The upper cover of a splash-proof micro servo closes the gear room, carries the output and hangs the servo in its mount by two ears with open holes, 3.9 mm across with 3.2 mouths, 27.0 apart. From the body's centre and bottom face, its joint is at 15.3 mm, where a spigot 0.25 high enters a 22.1 x 11.4 rebate on to a gasket; 1.2 mm screws at ±10.4, ±5.05 reach up to 20.0. The output, at -5.4, has a 9.6 mm wheel from 18.3 to 21.7, a 5.98 journal in a knurled bush (8.0 x 1.1, from 22.6, 140 N sideways), a 6 x 0.8 O-ring above it and a horn from 26.7; its lug, 2.5 wide, 5.05 in radius and up to 22.4, must stop 97 degrees either side of -X under 0.48 N m. A 1.0 mm gear pin at 0.6 ends at 23.7 and pushes with 80 N; yearly need 30,000.

I mould this cover in PA6-GF30, parted along the top of the ears. The ears are 1.6 mm thick, and a curved gusset along each edge ties them to the end walls while leaving the middle free for the screws.

The roof is only 0.9 mm thick, too thin for bush and seal. A boss 11.3 mm across therefore rises from it, with a 7.92 mm seat into which the knurl bites, and above that a 7.25 mm gland, 1.0 long, which squeezes the O-ring 21%. A nub beside the boss covers the gear pin's blind socket, so no hole breaks through.

Two ribs inside stop the lug. They are stepped, to pass 0.1 mm outside the wheel's teeth and 0.2 above them, and still reach in over the wheel to catch the lug's raised end. The screws form their threads in 1.0 mm pilots, 5.4 deep.

The part in FreeCAD (millimetres):

```python
"""Top cover."""

import FreeCAD as App
import Part
from FreeCAD import Vector
from math import acos, cos, radians, sin, sqrt, tan

LENGTH, WIDTH, HEIGHT = 23.2, 12.5, 25.6
Z_LOWER_SEAM, Z_UPPER_SEAM, Z_TOP = 5.3, 15.3, 23.5
DRAFT = 0.5
LEAN = tan(radians(DRAFT))
SEAM_INSET = (Z_UPPER_SEAM - Z_LOWER_SEAM) * LEAN
EDGE_R = 0.2
ROOF = 0.9
Z_DECK = 14.4
Z_CEILING = Z_TOP - ROOF
LEAD_IN = 0.1
INSIDE_R = 0.2
X_OUTPUT, PIN_DISTANCE = -5.4, 6.0
X_PIN = X_OUTPUT + PIN_DISTANCE
TRAVEL = 90
EAR_SPAN, EAR_THICK, EAR_PITCH, EAR_HOLE, EAR_MOUTH = 29.7, 1.6, 27.0, 3.9, 3.2
Z_EAR_TOP = Z_UPPER_SEAM + EAR_THICK
GUSSET_THICK, Z_GUSSET, GUSSET_R = 1.0, 18.0, 2.4
EJECTOR_X, EJECTOR_Y, EJECTOR_D, EJECTOR_DEEP = 13.0, 4.3, 1.5, 0.05
BOSS_D, Z_BOSS, BOSS_DRAFT, BOSS_R = 11.3, 25.1, 6, 0.3
RING_D, RING_HOLE = 7.4, 6.15
SPOKES, SPOKE_REACH, SPOKE_WIDE, SPOKE_HIGH = 12, 4.85, 0.7, 0.25
DROP_R, Z_DROP = 2.7, 24.5
NUB_R, NUB_ROOT_R, NUB_BLEND = 1.1, 2.7, 0.6
RECESS_X, RECESS_LONG, RECESS_WIDE, RECESS_DEEP, RECESS_R = 8.6, 3.9, 9.0, 0.2, 0.3
SCREW_X, SCREW_Y = 10.4, 5.05
CORNERS = [(sx, sy) for sx in (-1, 1) for sy in (-1, 1)]
SCREW_PLACES = [(sx * SCREW_X, sy * SCREW_Y) for sx, sy in CORNERS]
SCREW_PITCH = 0.4
SCREW_HOLE, PILOT_D, PILOT_DEEP = 1.3, 1.0, 5.4
ROOM_X, ROOM_Y, COLUMN_R = 10.65, 5.25, 1.4  # the gear room's half-length and half-width at its open end, and the radius of the columns round the screws
SPIGOT_HIGH, SPIGOT_PLAY, SPIGOT_BYPASS, SPIGOT_BEND = 0.25, 0.02, 0.75, 0.4
REBATE_X = SCREW_X + SCREW_HOLE / 2
REBATE_Y = SCREW_Y + SCREW_HOLE / 2


class Stage:
    def __init__(self, module, pinion, wheel, face, pinion_shift, wheel_shift, topping):
        self.module, self.pinion, self.wheel, self.face = module, pinion, wheel, face
        self.pinion_shift, self.wheel_shift, self.topping = pinion_shift, wheel_shift, topping


MOTOR_MESH = Stage(0.2, 9, 46, 0.7, 0.5, -0.5, 0.15)
BOTTOM_MESH = Stage(0.2, 10, 50, 0.9, 0.5, -0.5, 0.15)
CENTRE_MESH = Stage(0.25, 11, 37, 1.5, 0.5, -0.5, 0.1)
OUTPUT_MESH = Stage(0.3, 9, 30, 3.4, 0.55, 0, 0.2)
GEAR_GAP = 0.2
END_PLAY = 0.1
Z_BOTTOM_GEAR = Z_DECK + GEAR_GAP
Z_CENTRE_GEAR = Z_BOTTOM_GEAR + MOTOR_MESH.face + GEAR_GAP
Z_TOP_GEAR = Z_CENTRE_GEAR + BOTTOM_MESH.face + GEAR_GAP
Z_OUTPUT_GEAR = Z_TOP_GEAR + CENTRE_MESH.face + GEAR_GAP
Z_PIN_BOSS = Z_OUTPUT_GEAR + OUTPUT_MESH.face + GEAR_GAP
PIN_LONG = 12.0
Z_PIN = 11.7
PIN_SLIPPED = 1.01
PIN_DRILL = 0.9
UNREAMED = 0.5
PIN_BOSS_D = 2.6
Z_PIN_SOCKET = Z_PIN + PIN_LONG + END_PLAY
DRILL_POINT = 118
SHOULDER_HIGH = 0.8
LUG_WIDE = 2.5
STOP_ANGLE, STOP_THICK, STOP_REACH, STOP_PLAY = TRAVEL + 7, 1.4, 5.85, 0.1  # inside the potentiometer's 110 degrees each way
BUSH_D = 8.0
BUSH_LONG = 1.1
BUSH_SEAT = 7.92
Z_BUSH = Z_OUTPUT_GEAR + OUTPUT_MESH.face + SHOULDER_HIGH + END_PLAY
GLAND_D = 7.25
GLAND_LONG = 1.0
GLAND_LEAD_IN = 0.2
Z_GLAND = Z_BUSH + BUSH_LONG
UP = Vector(0, 0, 1)


def polar(r, angle):
    return Vector(r * cos(angle), r * sin(angle), 0)


def drill_point(diameter):
    return diameter / 2 / tan(radians(DRILL_POINT / 2))


def line(a, b):
    return Part.LineSegment(a, b).toShape()


def arc(a, b, c):
    return Part.Arc(a, b, c).toShape()


def rectangle(x_min, x_max, y_min, y_max, z):
    return Part.makePolygon([Vector(x_min, y_min, z), Vector(x_max, y_min, z), Vector(x_max, y_max, z),
                             Vector(x_min, y_max, z), Vector(x_min, y_min, z)])


def across(points, half):
    """A prism along Y from a profile of (x, z) points."""
    corners = [Vector(x, -half, z) for x, z in points]
    return Part.Face(Part.makePolygon(corners + corners[:1])).extrude(Vector(0, 2 * half, 0))


def turned(x, points):
    """A body of revolution round the upright axis at x, from (radius, z) points."""
    corners = [Vector(x + r, 0, z) for r, z in points]
    return Part.Face(Part.makePolygon(corners + corners[:1])).revolve(Vector(x, 0, 0), UP, 360)


def round_top(shape, z, radius):
    return shape.makeFillet(radius, [e for e in shape.Edges if e.CenterOfMass.z > z - 1e-3])


def column_outline(sx, sy, r, z):
    """The corner that is kept clear round a screw, at the distance r from its axis."""
    def at(x, y):
        return Vector(sx * (SCREW_X + x), sy * (SCREW_Y + y), z)

    return Part.Wire([
        line(at(-r, 3 * r), at(-r, 0)),
        arc(at(-r, 0), at(-r / sqrt(2), -r / sqrt(2)), at(0, -r)),
        line(at(0, -r), at(3 * r, -r)),
        line(at(3 * r, -r), at(3 * r, 3 * r)),
        line(at(3 * r, 3 * r), at(-r, 3 * r)),
    ])


def past_screws(half_long, half_wide, bypass, bend=0.0):
    """A block as high as the spigot that passes inside the four screws, at the distance bypass from their axes."""
    z = Z_UPPER_SEAM - SPIGOT_HIGH
    block = Part.makeBox(2 * half_long, 2 * half_wide, SPIGOT_HIGH, Vector(-half_long, -half_wide, z))
    block = block.cut([Part.Face(column_outline(sx, sy, bypass, z)).extrude(Vector(0, 0, SPIGOT_HIGH)) for sx, sy in CORNERS])
    if bend:
        upright = [e for e in block.Edges if abs(e.CenterOfMass.z - z - SPIGOT_HIGH / 2) < 1e-3]
        block = block.makeFillet(bend, [e for e in upright if abs(e.CenterOfMass.x) > half_long - 1e-3
                                        or abs(e.CenterOfMass.y) > half_wide - 1e-3])
    return block


def spigot():
    band = past_screws(REBATE_X - SPIGOT_PLAY, REBATE_Y - SPIGOT_PLAY, SPIGOT_BYPASS, SPIGOT_BEND)
    return band.cut(past_screws(ROOM_X, ROOM_Y, COLUMN_R))


def room(mouth, end):
    """The inside of a case part from its open end, with draft."""
    inset = (end - mouth) * LEAN
    x, y = ROOM_X - inset, ROOM_Y - inset
    inside = Part.makeLoft([rectangle(-ROOM_X, ROOM_X, -ROOM_Y, ROOM_Y, mouth), rectangle(-x, x, -y, y, end)], True, True)
    inside = round_top(inside, end, INSIDE_R)
    columns = [Part.makeLoft([column_outline(sx, sy, COLUMN_R, mouth), column_outline(sx, sy, COLUMN_R + inset, end)], True, True)
               for sx, sy in CORNERS]
    return inside.cut(columns)


def teardrop(big, small, z):
    """A circle on the output axis and one on the gear pin, joined by their tangents."""
    turn = acos((big - small) / PIN_DISTANCE)
    output, pin = Vector(X_OUTPUT, 0, z), Vector(X_PIN, 0, z)
    a, b = output + polar(big, turn), pin + polar(small, turn)
    c, d = pin + polar(small, -turn), output + polar(big, -turn)
    return Part.Wire([
        arc(a, output - Vector(big, 0, 0), d),
        line(d, c),
        arc(c, pin + Vector(small, 0, 0), b),
        line(b, a),
    ])


def boss_outline(inset, z):
    """The boss's circle with its nub blended in, drawn in by inset."""
    big, root, small, blend = BOSS_D / 2 - inset, NUB_ROOT_R - inset, NUB_R - inset, NUB_BLEND + inset
    turn = acos((root - small) / PIN_DISTANCE)
    around = turn - acos((root + blend) / (big + blend))
    output, pin = Vector(X_OUTPUT, 0, z), Vector(X_PIN, 0, z)
    centre = output + polar(big + blend, around)
    p = [output + polar(big, around), centre - polar(blend, (around + turn) / 2), centre - polar(blend, turn), pin + polar(small, turn)]
    q = [Vector(v.x, -v.y, v.z) for v in p]
    return Part.Wire([
        arc(p[0], output - Vector(big, 0, 0), q[0]),
        arc(q[0], q[1], q[2]),
        line(q[2], q[3]),
        arc(q[3], pin + Vector(small, 0, 0), p[3]),
        line(p[3], p[2]),
        arc(p[2], p[1], p[0]),
    ])


def pin_socket(diameter, mouth, floor):
    """A socket for the gear pin, drilled and reamed after moulding."""
    drilled = floor + UNREAMED
    return turned(X_PIN, [(0, mouth), (diameter / 2 + LEAD_IN, mouth), (diameter / 2, mouth + LEAD_IN), (diameter / 2, floor), (PIN_DRILL / 2, floor),
                          (PIN_DRILL / 2, drilled), (0, drilled + drill_point(PIN_DRILL))])


def make_top_cover():
    half_long, half_wide = LENGTH / 2 - SEAM_INSET, WIDTH / 2 - SEAM_INSET

    def wall_x(z):
        return half_long - (z - Z_UPPER_SEAM) * LEAN

    def flank_y(z):
        return half_wide - (z - Z_EAR_TOP) * LEAN

    # Hood with the gussets' profile
    right = [(EAR_SPAN / 2, Z_EAR_TOP), (EAR_SPAN / 2, Z_GUSSET), (wall_x(Z_GUSSET), Z_GUSSET), (wall_x(Z_TOP), Z_TOP)]
    hood = across(right + [(-x, z) for x, z in reversed(right)], WIDTH)
    hood = hood.makeFillet(GUSSET_R, [e for e in hood.Edges if abs(e.CenterOfMass.y) < 1e-3
                                      and abs(e.CenterOfMass.z - Z_GUSSET) < 1e-3 and abs(e.CenterOfMass.x) < half_long])
    hood = hood.makeFillet(EDGE_R * 1.5, [e for e in hood.Edges if abs(e.CenterOfMass.y) < 1e-3 and e.CenterOfMass.z > Z_TOP - 1e-3])
    low, high = flank_y(Z_UPPER_SEAM), flank_y(HEIGHT)
    flanks = Part.makePolygon([Vector(-EAR_SPAN, y, z) for y, z in
                               ((-low, Z_UPPER_SEAM), (low, Z_UPPER_SEAM), (high, HEIGHT), (-high, HEIGHT), (-low, Z_UPPER_SEAM))])
    hood = hood.common(Part.Face(flanks).extrude(Vector(2 * EAR_SPAN, 0, 0))).Solids[0]
    hood = hood.makeFillet(EDGE_R, [e for e in hood.Edges if abs(e.CenterOfMass.y) > half_wide / 2 and e.CenterOfMass.z > Z_GUSSET - 0.01])
    between = [(wall_x(Z_EAR_TOP), Z_EAR_TOP), (EAR_SPAN, Z_EAR_TOP), (EAR_SPAN, Z_CEILING), (wall_x(Z_CEILING), Z_CEILING)]
    hood = hood.cut([across([(s * x, z) for x, z in between], half_wide - GUSSET_THICK) for s in (-1, 1)]).removeSplitter()

    # Ear plate
    ears = Part.makeBox(EAR_SPAN, WIDTH, EAR_THICK, Vector(-EAR_SPAN / 2, -WIDTH / 2, Z_UPPER_SEAM))
    mouth_long = EAR_SPAN - EAR_PITCH
    for s in (-1, 1):
        ears = ears.cut(Part.makeCylinder(EAR_HOLE / 2, EAR_THICK, Vector(s * EAR_PITCH / 2, 0, Z_UPPER_SEAM)))
        ears = ears.cut(Part.makeBox(mouth_long, EAR_MOUTH, EAR_THICK,
                                     Vector(s * EAR_SPAN / 2 - mouth_long / 2, -EAR_MOUTH / 2, Z_UPPER_SEAM)))
    ears = ears.cut([Part.makeCylinder(EJECTOR_D / 2, EJECTOR_DEEP, Vector(sx * EJECTOR_X, sy * EJECTOR_Y, Z_UPPER_SEAM)) for sx, sy in CORNERS])
    cover = hood.fuse(ears).removeSplitter()

    # Teardrop, boss with its nub, ring and its ribs
    big = BOSS_D / 2 - LEAD_IN
    inset = (Z_DROP - Z_TOP) * tan(radians(BOSS_DRAFT))
    drop = Part.makeLoft([teardrop(big, DROP_R, Z_TOP), teardrop(big - inset, DROP_R - inset, Z_DROP)], True, True)
    drop = round_top(drop, Z_DROP, EDGE_R)
    inset = (Z_BOSS - Z_TOP) * tan(radians(BOSS_DRAFT))
    boss = Part.makeLoft([boss_outline(0, Z_TOP), boss_outline(inset, Z_BOSS)], True, True)
    boss = round_top(boss, Z_BOSS, BOSS_R)
    ring = Part.makeCylinder(RING_D / 2, HEIGHT - Z_BOSS, Vector(X_OUTPUT, 0, Z_BOSS))
    ring = round_top(ring, HEIGHT, EDGE_R)
    r = SPOKE_WIDE / 2
    near, far = X_OUTPUT + RING_HOLE / 2 + r, X_OUTPUT + SPOKE_REACH - r
    slot = Part.Wire([
        line(Vector(near, -r, Z_BOSS), Vector(far, -r, Z_BOSS)),
        arc(Vector(far, -r, Z_BOSS), Vector(far + r, 0, Z_BOSS), Vector(far, r, Z_BOSS)),
        line(Vector(far, r, Z_BOSS), Vector(near, r, Z_BOSS)),
        arc(Vector(near, r, Z_BOSS), Vector(near - r, 0, Z_BOSS), Vector(near, -r, Z_BOSS)),
    ])
    spoke = Part.Face(slot).extrude(Vector(0, 0, SPOKE_HIGH))
    spoke = round_top(spoke, Z_BOSS + SPOKE_HIGH, EDGE_R)
    spokes = [spoke.rotated(Vector(X_OUTPUT, 0, 0), UP, i * 360 / SPOKES) for i in range(SPOKES)]
    cover = cover.fuse([drop, boss, ring]).removeSplitter()
    cover = cover.fuse(spokes).removeSplitter()
    recess = Part.makeBox(RECESS_LONG, RECESS_WIDE, RECESS_DEEP, Vector(RECESS_X - RECESS_LONG / 2, -RECESS_WIDE / 2, Z_TOP - RECESS_DEEP))
    recess = recess.makeFillet(RECESS_R, [e for e in recess.Edges if abs(e.Length - RECESS_DEEP) < 1e-3])
    cover = cover.cut(recess)

    # Gear room, spigot and screw pilots
    cover = cover.cut(room(Z_UPPER_SEAM, Z_CEILING))
    cover = cover.fuse(spigot()).removeSplitter()
    for x, y in SCREW_PLACES:
        place = Vector(x, y, Z_UPPER_SEAM)
        cover = cover.cut(Part.makeCylinder(PILOT_D / 2, PILOT_DEEP, place))
        cover = cover.cut(Part.makeCone(SCREW_HOLE / 2, PILOT_D / 2, SCREW_PITCH / 2, place))

    # End stops, stepped round the output's teeth and the way of its bush
    for z, clear, lean in ((Z_OUTPUT_GEAR, wheel_d(OUTPUT_MESH) / 2, LEAN), (Z_PIN_BOSS, BUSH_D / 2, 0)):
        high = Z_CEILING - z
        inset = high * lean
        r = clear + STOP_PLAY
        if lean:
            way = Part.makeCone(r + inset, r, high, Vector(0, 0, z))
        else:
            way = Part.makeCylinder(r, high, Vector(0, 0, z))
        stops = []
        for s in (-1, 1):
            y_min, y_max = sorted((s * LUG_WIDE / 2, s * (LUG_WIDE / 2 + STOP_THICK)))
            stop = Part.makeLoft([rectangle(inset, STOP_REACH - inset, y_min + inset, y_max - inset, z),
                                  rectangle(0, STOP_REACH, y_min, y_max, Z_CEILING)], True, True)
            stop = stop.cut(way)
            stop = stop.rotated(Vector(0, 0, 0), UP, -s * (180 - STOP_ANGLE))
            stops.append(stop.translated(Vector(X_OUTPUT, 0, 0)))
        cover = cover.fuse(stops).removeSplitter()

    # Bush seat, O-ring gland and pin boss
    seat, gland, top = BUSH_SEAT / 2, GLAND_D / 2, Z_GLAND + GLAND_LONG
    cover = cover.cut(turned(X_OUTPUT, [
        (0, Z_BUSH), (seat + LEAD_IN, Z_BUSH), (seat, Z_BUSH + 2 * LEAD_IN), (seat, Z_GLAND), (gland + GLAND_LEAD_IN, Z_GLAND), (gland, Z_GLAND + GLAND_LEAD_IN),
        (gland, top - LEAD_IN), (gland - LEAD_IN, top), (RING_HOLE / 2, top), (RING_HOLE / 2, HEIGHT), (0, HEIGHT)]))
    cover = cover.fuse(Part.makeCylinder(PIN_BOSS_D / 2, Z_CEILING - Z_PIN_BOSS, Vector(X_PIN, 0, Z_PIN_BOSS))).removeSplitter()
    cover = cover.cut(pin_socket(PIN_SLIPPED, Z_PIN_BOSS, Z_PIN_SOCKET))
    return cover.removeSplitter()


def wheel_d(mesh):
    return mesh.module * (mesh.wheel + 2 + 2 * mesh.wheel_shift)


result = make_top_cover()
Part.show(result)
```
